The wrist of a robot's flipper is a frame of four plates round a small servo, and this one closes the end nearest the body. From its centre, the two side plates stand 17.5 mm to either side, measured to their middles. They are 3 mm thick and 35 mm high at this end. Each has one tab, 8 mm wide, at mid-height, and nuts for M3 screws 11 mm above and below it. When the flipper is jammed on a stone, the frame's corners carry up to 1.2 N m that tries to open them. The wrist works in sea water, and twenty plates are needed a year.

A four-sided frame is only as stiff as its corners, so this plate has to bend very little where the side plates meet it. I choose 6061-T6, 3 mm thick. Across the slot and both screw holes about 22 mm of the 37 mm height remains, and 1.2 N m gives 1,200 / (22 × 3² / 6) = 36 MPa. The alloy yields at well over 200 MPa.

The plate is 44 mm wide, 3 mm past the outer face of each side plate, so that the slots are closed all round. They are 0.2 mm larger than the tabs, with relieved corners. The tabs take the shear and the screws clamp the corner shut. There is a 12 mm hole in the middle.

Laser cutting makes the outline and every opening in one pass. Tumbling takes off the burr, and black anodising protects the metal from salt water. The screws are stainless steel, beside which aluminium corrodes wherever the coating is scratched, so they are set with insulating paste.

The model, in CadQuery:

```python
"""Wrist inner plate, lying flat about its centre: its height runs along x, and the side plates stand to either side along y."""

import math
import cadquery as cq

PLATE = 3
BOLT_HOLE = 3.2
SLOT_PLAY = 0.2
RELIEF, RELIEF_IN = 0.8, 0.55  # relieved corners: their radius, and how far in from the edges their centres lie
INNER_JOINT = ((-11, 11), (0,), 8)
HORN_FACE = 23
LINK_LENGTH = 124
LINK_TRAIL = 30
ELBOW_Y = LINK_LENGTH * math.sin(math.radians(LINK_TRAIL))
BOX_DEPTH = 40
BOX_FRONT = ELBOW_Y - BOX_DEPTH / 2
WRIST_Y = BOX_FRONT - HORN_FACE - PLATE / 2
WRIST_W = 44
WRIST_INNER_H = 37


def face_cuts(joint, thickness=PLATE):
    """The slots and screw holes that take an edge lying along x."""
    screws, places, wide = joint
    long, high = wide + SLOT_PLAY, thickness + SLOT_PLAY
    slot = (
        cq.Workplane("XY")
        .rect(long, high)
        .extrude(PLATE, both=True)
        .rarray(long - 2 * RELIEF_IN, high - 2 * RELIEF_IN, 2, 2)
        .circle(RELIEF)
        .extrude(PLATE, both=True)
    )
    cuts = (
        cq.Workplane("XY")
        .pushPoints([(at, 0) for at in screws])
        .circle(BOLT_HOLE / 2)
        .extrude(PLATE, both=True)
    )
    for at in places:
        cuts = cuts.union(slot.translate((at, 0, 0)))
    return cuts


result = (
    cq.Workplane("XY")
    .box(WRIST_INNER_H, WRIST_W, PLATE)
    .edges("|Z")
    .fillet(3)
    .faces(">Z")
    .workplane(origin=(0, 0, 0))
    .hole(2 * 6)
)

cuts = face_cuts(INNER_JOINT)
for side in (1, -1):
    result = result.cut(cuts.translate((0, side * WRIST_Y, 0)))
```
